- Turning core of a robot's wheel; carries tyre, light ring and cap.
- Datum in mm: h outward along the wheel's axis, from the robot's centre.
- Two bearings, 6 bore, from h 37.4 to 47.4, already seated in a fixed housing of radius 8.2 that reaches h 47.2. The hub must go into them by hand, since the force passes through their balls.
- Motor shaft: 3 mm with a 2.5 flat, ending at h 50.6; clip groove at h 48.9. It gives 80 mN m at most and should carry no side load.
- Tyre: soft, tread radius 33, stretched on from outside; must not creep.
- LEDs stand still at radius 20.3 below h 41 and must light a ring that lies at h 45.
- Cap: four hooks, 3.5 wide, at (±12, ±5), catching at h 43.4.
- Fixed hair lip: radius 23.2 to 24.5, up to h 41.4.
- Floor load 2 N; it bends the hub with 28 mN m midway between the bearings and 38 mN m at h 47.4.
- 100,000 a year.

The bearings should take the side load and the shaft only the torque. So the hub has a spigot that fits the bearings closely and a D bore that slides on the shaft with 0.05 play. PC-ABS takes the load easily: 38 N mm at the root of the bored spigot is about 2 MPa.

The spigot is 5.96 across, with three ribs that measure 6.03 over their tips. Only these grip, so it can be pushed in by hand. The bore's flat has no draft and drives along its whole length: about 107 N on 1.1 x 10.4, or 9 MPa on average.

The web is 1.6 thick. Between radius 16.5 and 21.5 it is open for light, with six spokes 3.2 wide, each ribbed underneath. Four slots take the cap's hooks.

The conical rim passes outside the hair lip. Twelve keys, 1.6 wide, stop the tyre from creeping.

CAD program (CadQuery, mm):

```python
"""Wheel hub."""

import math
import cadquery as cq

DRAFT = 0.6
CORNER_R = 0.8
TYRE_IN = 39.2
WEB_H, WEB_T, LEDGE_R, LEDGE_H, RIM_TOP_R, RIM_FOOT_R, RIM_LAND = 45, 1.6, 24, 43.8, 27, 30.3, 0.8
KEYS, KEY_W, KEY_R, SPOKES = 12, 1.6, 29.2, 6
HOOK_X = 12
HOOK_Y = 5
HOOK_W = 3.5
CUP_IN, CUP_OUT, CUP_H, CUP_T = 8.6, 10, 48.8, 1.1  # the hub's middle stands over the bearings
BEARING_ID = 6
BEARING_W = 5
BEARING_H = 37.4
BEARINGS = 2
CRUSH = 0.1
CRUSH_R = 0.5
SEAT_PLAY = 0.02
SHAFT_D = 3
SHAFT_FLAT = 2.5
SPIGOT_GRIP, SPIGOT_RIBS = 0.03, 3  # the hub is a push fit in its bearings, since its force passes their balls
SHAFT_PLAY = 0.05  # the hub slides onto the D shaft; the flat drives it and the clip retains it


def tan(angle):
    return math.tan(math.radians(angle))


def level(height):
    return cq.Workplane("XY", origin=(0, 0, height))


def turned(points):
    """A (radius, height) outline revolved about z. A third number rounds that corner."""
    outline = [point[:2] for point in points]
    section = cq.Sketch().polygon(outline + outline[:1])
    for r, h, radius in (point for point in points if len(point) == 3):
        section = section.reset().vertices(cq.selectors.NearestToPointSelector((r, h, 0))).fillet(radius)
    return cq.Workplane("XZ").placeSketch(section.reset()).revolve(360, (0, 0, 0), (0, 1, 0))


def crush_ribs(radius, length, count):
    """Round ribs about z, with a lead-in at z = 0. They grip, so they have no draft."""
    rib = turned([(0, 0), (CRUSH_R - 2 * CRUSH, 0), (CRUSH_R, 0.6), (CRUSH_R, length), (0, length)]).val()
    return cq.Workplane("XY").polarArray(radius, 0, 360, count).eachpoint(lambda loc: rib.moved(loc), True)


SPIGOT_R, SPIGOT_H, SHOULDER_H = BEARING_ID / 2 - SEAT_PLAY, BEARING_H + 0.2, BEARING_H + BEARINGS * BEARING_W
WAIST_H = (SPIGOT_H + CUP_H) / 2


def hub_keys(play):
    """The ribs that key the tyre to the rim"""
    height = 2.6
    grow = height * tan(DRAFT)
    return (
        level(LEDGE_H - 1.4 + play - height)
        .polarArray((KEY_R + RIM_TOP_R - 0.6) / 2, 0, 360, KEYS)
        .rect(KEY_R - RIM_TOP_R + 0.6 + 2 * play + 2 * grow, KEY_W + 2 * play + 2 * grow)
        .extrude(height, taper=DRAFT)
    )


RIM_SECTION = [(RIM_FOOT_R, TYRE_IN), (RIM_FOOT_R, TYRE_IN + RIM_LAND), (RIM_TOP_R, LEDGE_H, CORNER_R + WEB_T)]
HUB_SECTION = [(0, SPIGOT_H), (SPIGOT_R - 0.4, SPIGOT_H), (SPIGOT_R - 0.09, SPIGOT_H + 0.4), (SPIGOT_R, SHOULDER_H), (4, SHOULDER_H), (4.1, CUP_H - CUP_T),
               (CUP_IN, CUP_H - CUP_T, CUP_T / 2), (CUP_IN + 0.1, WEB_H - WEB_T), (22.4, WEB_H - WEB_T, CORNER_R), (22.8, LEDGE_H - 1.5),
               (26.1, LEDGE_H - 1.5, CORNER_R), (RIM_FOOT_R - 1.5, TYRE_IN), *RIM_SECTION, (LEDGE_R, LEDGE_H), (LEDGE_R, WEB_H),
               (CUP_OUT, WEB_H, CORNER_R), (CUP_OUT - 0.1, CUP_H, 1.5 * CUP_T), (0, CUP_H)]

# for the N20 gearmotor's 3 mm D shaft; the flat has no draft, so that it drives along its whole length
bore_r = (SHAFT_D + SHAFT_PLAY) / 2
bore_end_r = bore_r + (CUP_H - WAIST_H) * tan(DRAFT)
bore = turned([(0, SPIGOT_H), (bore_end_r, SPIGOT_H), (bore_r, WAIST_H), (bore_end_r, CUP_H), (0, CUP_H)]).cut(
    cq.Workplane("XY")
    .box(2 * SHAFT_D, SHAFT_D, 2 * CUP_H, centered=(True, False, False))
    .translate((0, SHAFT_FLAT + SHAFT_PLAY / 2 - SHAFT_D / 2, 0))
)

keys = hub_keys(0).cut(turned([(0, TYRE_IN), (RIM_FOOT_R - 1, TYRE_IN), (RIM_TOP_R - 1, LEDGE_H), (0, LEDGE_H)]))
spigot_ribs = crush_ribs((BEARING_ID + SPIGOT_GRIP) / 2 - CRUSH_R, SHOULDER_H - SPIGOT_H - 0.2, SPIGOT_RIBS)
hub = turned(HUB_SECTION).union(keys).union(spigot_ribs.translate((0, 0, SPIGOT_H + 0.4)))

# light windows, and slots for the cap's hooks
spokes = level(WEB_H).polarArray(19, 0, 360, SPOKES).rect(8, 3.2).extrude(WEB_T, both=True)
windows = level(WEB_H).circle(21.5).circle(16.5).extrude(WEB_T, both=True).cut(spokes)
slots = level(WEB_H).rarray(2 * (HOOK_X - 1), 2 * HOOK_Y, 2, 2).rect(2.1, HOOK_W + 0.3).extrude(WEB_T, both=True)
hub = hub.cut(windows).cut(slots)

hub = hub.union(level(WEB_H - WEB_T + 0.2 - 1.2).polarArray(16, 0, 360, SPOKES).rect(14, 1).extrude(1.2))
hub = hub.cut(bore)
hub = hub.cut(turned([(0, SPIGOT_H), (SHAFT_D / 2 + 0.3, SPIGOT_H), (SHAFT_D / 2 - 0.5, SPIGOT_H + 0.8), (0, SPIGOT_H + 0.8)]))

result = hub
```
